- The free side of a robot arm's elbow turns on this part; a servo drives the other side.
- Datum: the inner face of the fork's cheek, on the elbow axis, distances inward.
- Cheek: 2 mm sheet with an 8 mm hole and four 2.3 mm holes on a 17 mm circle, for M2 screws from outside. Its end is rounded to 12.5 mm radius.
- Bearing: type 623, 3 x 10 x 4 mm. It must slide freely along its pin.
- Pin: a shoulder screw, 3 mm in diameter, fitted last, from outside through the cheek. Its 5 mm head starts 0.5 mm in from the datum; its shoulder ends on a nut 6.5 mm in.
- While the forearm is fitted, that nut comes within 5.25 mm of the cheek.
- Radial load: about 60 N with shoulder and elbow stalled, if this side takes all of it.
- 200 a year.

Assembly sets the thickness: the nut passes 5.25 mm from the cheek, so the disc is 5 mm thick. That holds the 4 mm bearing and a floor behind it.

I turn it from 6061 bar. Seat and spigot must share one axis, or the elbow binds, and a lathe can cut both in one chucking. The seat is 9.99 mm for a light press on the bearing's outer ring. It opens away from the cheek. A 7.8 mm spigot, 1 mm high, centres the disc in the cheek's 8 mm hole, so the four screws only clamp.

The 6 mm hole through the floor lets the pin's 5 mm head pass and keeps the floor off the bearing's inner ring. The outside is 24 mm, just within the cheek's rounded end. That leaves 2.5 mm of metal on both sides of each M2 thread, toward the seat and toward the rim. At 60 N neither bearing nor disc is strained.

CAD program (OpenSCAD, mm):

```openscad
// Idler disc. The bearing's seat opens on z = 0 and the spigot points up; the brief's datum, the cheek's inner face, lies on z = 5, and inward is -z.

$fn = 96;
eps = 0.01;

PCD = 17;
SPIGOT = [7.8, 1];  // diameter and height; centres the disc in the cheek
PATTERN = [for (p = [[1, 0], [0, 1], [-1, 0], [0, -1]]) PCD / 2 * p];
IDLER_D = 24;
IDLER_T = 5;
IDLER_LIP = 6;
BEARING = [3, 10, 4];
IDLER_SEAT = BEARING[1] - 0.01;  // N7

module holes(points, d) {
    for (p = points)
        translate(p) circle(d = d);
}

seat = IDLER_SEAT / 2;
lip = IDLER_LIP / 2;
rim = IDLER_D / 2;
spigot = SPIGOT[0] / 2;
top = IDLER_T + SPIGOT[1];

difference() {
    rotate_extrude()
        polygon([
            [seat + 0.3, 0],
            [rim - 0.3, 0],
            [rim, 0.3],
            [rim, IDLER_T],
            [spigot, IDLER_T],
            [spigot, top - 0.3],
            [spigot - 0.3, top],
            [lip, top],
            [lip, BEARING[2]],
            [seat, BEARING[2]],
            [seat, 0.3]
        ]);
    translate([0, 0, -eps])
        linear_extrude(IDLER_T + 2 * eps)
            holes(PATTERN, 2);
}
```
